An instrument well in a survey boat is closed at deck level by a lift-out plate. Design the seal between that plate and the fixed flange below it.

Both metal faces are 270 mm square with the corners cut off 45 mm along each side. The flange has a 240 mm opening. From the centre, M6 studs rise at (-99, 99), (-99, -99), (99, -99) and (105, 93); the last is off the square on purpose. Wing nuts, tightened by hand, close the joint, and the plate comes off after most surveys. Thin plates bow a little between studs. River water splashes up from below. The instrument is drawn up through the opening, so nothing should hang into it. One a boat, 300 boats a year.

Finger-tight wing nuts and thin plates call for a seal that closes under little force. A solid rubber sheet would need more than fingers give, so this is closed-cell EPDM sponge, 3 mm thick. It is meant to be squeezed to 2.25 mm, and that 0.75 mm also takes up bow between the studs.

It is laser cut to the outline of the two plates. The opening is 244 mm, 2 mm back from the flange's edge all round, so the squeezed sponge has room to spread before it reaches the well. At the narrowest, 13 mm of sponge is left between opening and outer edge.

Four 6.6 mm holes pass the studs, one of them shifted like its stud. The gasket is glued to the flange, so it stays behind when the plate is lifted.

The part in build123d (millimetres):

```python
"""Pool gasket."""

import math
from build123d import *

POOL_BORE = 240
SIDES = (1, -1)
CLEAR = {3: 3.4, 4: 4.5, 5: 5.5, 6: 6.6}  # clearance holes
M12_HOLE = 12.2
PAD_FREE = 3
POOL_PLATE = 270
POOL_PLATE_CORNER = 45
POOL_STUDS = 198
STUD_KEY = 6


def both(half):
    """A whole plan, anticlockwise, from its half on the +x side."""
    return [*half, *[(-x, y, r) for x, y, r in reversed(half) if x]]


def outline(plan, inset=0.0, wall=0.0, least=5.0):
    """Lines and tangent arcs round a plan whose sides are set in by inset, and by wall more (one number, or one a side)."""
    count = len(plan)
    inset, wall = (v if isinstance(v, list) else [v] * count for v in (inset, wall))
    points = [Vector(x, y) for x, y, _ in plan]
    ways = [(points[(k + 1) % count] - points[k]).normalized() for k in range(count)]
    arcs = []
    for k, (point, (_, _, radius)) in enumerate(zip(points, plan)):
        before, after = ways[k - 1], ways[k]
        sine = before.cross(after).Z
        corner = point + (after * (inset[k - 1] + wall[k - 1]) - before * (inset[k] + wall[k])) / sine
        hand = math.copysign(1, sine)
        radius = max(radius - hand * (inset[k - 1] + inset[k]) / 2, min(radius, least)) - hand * (wall[k - 1] + wall[k]) / 2
        half = math.atan2(abs(sine), before.dot(after)) / 2
        crown = corner + (after - before).normalized() * radius * (1 / math.cos(half) - 1)
        arcs.append((corner - before * radius * math.tan(half), crown, corner + after * radius * math.tan(half)))
    return Wire([edge for k, arc in enumerate(arcs)
                 for edge in (Edge.make_three_point_arc(*arc), Edge.make_line(arc[2], arcs[(k + 1) % count][0]))])


def square_of(length, width):
    return [Pos(a * length / 2, b * width / 2) for a in SIDES for b in SIDES]


def pool_studs():
    keyed, *plain = square_of(POOL_STUDS, POOL_STUDS)
    return [keyed * Pos(STUD_KEY, -STUD_KEY), *plain]


def rod(d, z0, z1):
    return Solid.make_cylinder(d / 2, z1 - z0, Plane.XY.offset(z0))


thick = PAD_FREE
opening = POOL_BORE + 4
studs = CLEAR[6]
more = ()
vents = ()

half, corner = POOL_PLATE / 2, POOL_PLATE_CORNER
with BuildPart() as plate:
    with BuildSketch():
        add(Face(outline(both([(half - corner, -half, 10), (half, corner - half, 10), (half, half - corner, 10), (half - corner, half, 10)]))))
        Circle(opening / 2, mode=Mode.SUBTRACT)
        with Locations([*pool_studs(), *more]):
            Circle(studs / 2, mode=Mode.SUBTRACT)
    extrude(amount=thick)
    for place in vents:
        add(rod(M12_HOLE, 0, thick).moved(place), mode=Mode.SUBTRACT)

result = plate.part
```
